This is the last housing of a robot arm: it tilts in the wrist's fork and holds the drive of the tool flange. Payload is 40 kg; the tilt drive peaks at 390 Nm. 300 a year. Weight here costs the whole arm.

Datum is the point where the tilt axis crosses the tool axis. The fork's cheeks stand 58 mm to either side. At 55 mm on one side is the tilt reducer's output, with a 40 mm spigot and six M8 screws on a 68 mm circle. On the other side a 55 × 13 ball bearing ends at 55 mm.

The flange's reducer seats 90 mm ahead. It has an 85 mm body reaching 28 mm back, and eight M5 screws on a 96 mm circle. Its motor follows, 60 mm square, 79.5 mm over the corners and 115 mm long. The motor's socket, on the bearing side, stands out 6 mm right on the tilt axis; a 19 mm plug comes in through the bearing. Behind, keep within a 100 mm swing. Spatter and hose water.

It must be light, closed and hollow, which points to a cored sand casting in A356, heat treated before milling. Walls round the motor's rear end are about 8 to 12 mm.

Reducer and motor go in from the front as one unit. An 85 mm seat centres the reducer. It is milled 42 mm deep, past the motor's flange, which alone has the 79.5 mm corners, and its screw heads, and leaves those corners 2.75 mm a side. The 81 mm bore behind it stays as cast: it would leave them only 0.75 mm, and a sand core can be off by more. Behind the tilt axis the round nose becomes a box, 84 mm high and closed at 82 mm. Its rounded corners swing at 87 mm.

The room inside is off centre: 38.5 mm on the socket's side and 33 mm on the other. On the tilt axis a 49 mm opening behind the bearing seat lets the plug reach the socket.

Both sides have round bosses, milled to 110 mm overall, which leaves 3 mm to each cheek. At 390 Nm each M8 screw holds 1.9 kN by friction. The M8 hole nearest the nose can't be blind: only 14.5 mm of metal stands over the 81 mm bore, and a blind hole's tap drill, 16.5 mm deep, would break 2 mm into it. So it is tapped right through, and its screw is set in sealing thread locker, or the tilt reducer's grease could creep through to the motor. The two side faces, the nose, their seats and the plug's opening are milled from three sides; the rest stays as cast.

The model, in CadQuery:

```python
"""Tilting housing."""

import math
import cadquery as cq

PITCH = {5: 0.8, 8: 1.25}  # ISO 261
STOCK, DRAFT, LEAD_IN = 3, 1.5, 0.8  # machining stock and draft of castings; chamfer on seats
N7 = 0.02
FLANGE_X = 135
REDUCER_5_PILOT = 40
REDUCER_6_BODY, REDUCER_6_BACK = 85, 25
TILT_HALF = 55
TILT_BEARING = (30, 55, 13)
FLANGE_T = 20
TILT_NOSE = FLANGE_X - FLANGE_T - REDUCER_6_BACK

REDUCER_5_AT = cq.Plane((0, TILT_HALF, 0), (1, 0, 0), (0, 1, 0))
BEARING_AT = cq.Plane((0, -TILT_HALF, 0), (1, 0, 0), (0, -1, 0))
NOSE_AT = cq.Plane((TILT_NOSE, 0, 0), (0, 1, 0), (1, 0, 0))


def drafted(plane, width, height, r, depth, edge):
    """A cast pad that narrows as it rises from the plane, its top edge rounded."""
    by = depth * math.tan(math.radians(DRAFT))
    foot = cq.Sketch().rect(width, height).vertices().fillet(r)
    top = cq.Sketch().rect(width - 2 * by, height - 2 * by).vertices().fillet(r - by)
    return (
        cq.Workplane(plane, origin=(-21, 0, 0))
        .placeSketch(foot, top.moved(cq.Location(cq.Vector(0, 0, depth))))
        .loft(ruled=True)
        .faces("<Y" if plane == "XZ" else ">Y")
        .edges()
        .fillet(edge)
    )


def seat(at, d, depth):
    """A bore with a flat shoulder and a lead-in: H7, but N7 for the bearing."""
    bore = (
        cq.Workplane("XZ")
        .polyline([(0, -depth), (d / 2, -depth), (d / 2, -LEAD_IN), (d / 2 + LEAD_IN, 0), (0, 0)])
        .close()
        .revolve(360, (0, 0), (0, 1))
    )
    return bore.val().moved(at.location)


def tapped(body, at, ring, size, depth):
    """A blind hole's tap drill goes two pitches deeper."""
    pitch = PITCH[size]
    drill = round(size - pitch + 0.01, 1)
    threads = cq.Workplane(at).polarArray(*ring).circle(size / 2).extrude(-depth)
    drills = cq.Workplane(at).polarArray(*ring).circle(drill / 2).extrude(-depth - 2 * pitch)
    return body.cut(threads).cut(drills)


# tilt skin
slope = math.atan2(54.5 - 46, 50 - 20)
t = 30 * math.tan(slope / 2)
nose = (
    cq.Workplane("XY")
    .moveTo(20, 0)
    .lineTo(20, 46)
    .lineTo(50 - t * math.cos(slope), 54.5 - t * math.sin(slope))
    .tangentArcPoint((50 + t, 54.5), relative=False)
    .lineTo(TILT_NOSE + STOCK, 54.5)
    .lineTo(TILT_NOSE + STOCK, 0)
    .close()
    .revolve(360, (0, 0), (1, 0))
    .rotate((0, 0, 0), (1, 0, 0), 40)
)
boss = (
    cq.Workplane("XZ")
    .circle(116 / 2)
    .extrude(TILT_HALF + STOCK, taper=DRAFT)
    .faces("<Y")
    .edges()
    .fillet(5)
    .rotate((0, 0, 0), (0, 1, 0), 40)
)
skin = (
    nose.union(boss.mirror("XZ"))
    .union(boss)
    .union(drafted("XZ", 122, 84, 16, 50, 10))
    .union(drafted("ZX", 84, 122, 16, 42, 10))
)

# tilt room
room = (
    cq.Workplane("XY")
    .box(112, 71.5, 66)
    .edges()
    .fillet(9)
    .translate((-16, -2.75, 0))
    .union(
        cq.Workplane("YZ", origin=(24, 0, 0))
        .circle(40.5)
        .extrude(TILT_NOSE + 70 - 24)
        .rotate((0, 0, 0), (1, 0, 0), 40)
    )
)

# both tilt faces and the nose, machined flat
faced = cq.Workplane("XY").box(200, 2 * TILT_HALF, 200).translate((TILT_NOSE - 100, 0, 0))
body = skin.cut(room).intersect(faced)

# reducer side
body = body.cut(seat(REDUCER_5_AT, REDUCER_5_PILOT, 5))
body = tapped(body, REDUCER_5_AT, (68 / 2, 60, 240, 5), 8, 14)
# nearest the nose: through to the motor's room, its screw in sealing thread locker
body = body.cut(cq.Workplane(REDUCER_5_AT).center(68 / 2, 0).circle(8 / 2).extrude(-16))

# bearing side
body = body.cut(seat(BEARING_AT, TILT_BEARING[1] - N7, TILT_BEARING[2]))
body = body.cut(
    cq.Workplane("XZ", origin=(0, -38, 0)).circle((TILT_BEARING[1] - 6) / 2).extrude(12)
)

# nose
body = body.cut(seat(NOSE_AT, REDUCER_6_BODY, 42))  # on past the motor's flange and its screw heads
body = tapped(body, NOSE_AT, (96 / 2, 22.5, 360, 8), 5, 12)

result = body
```
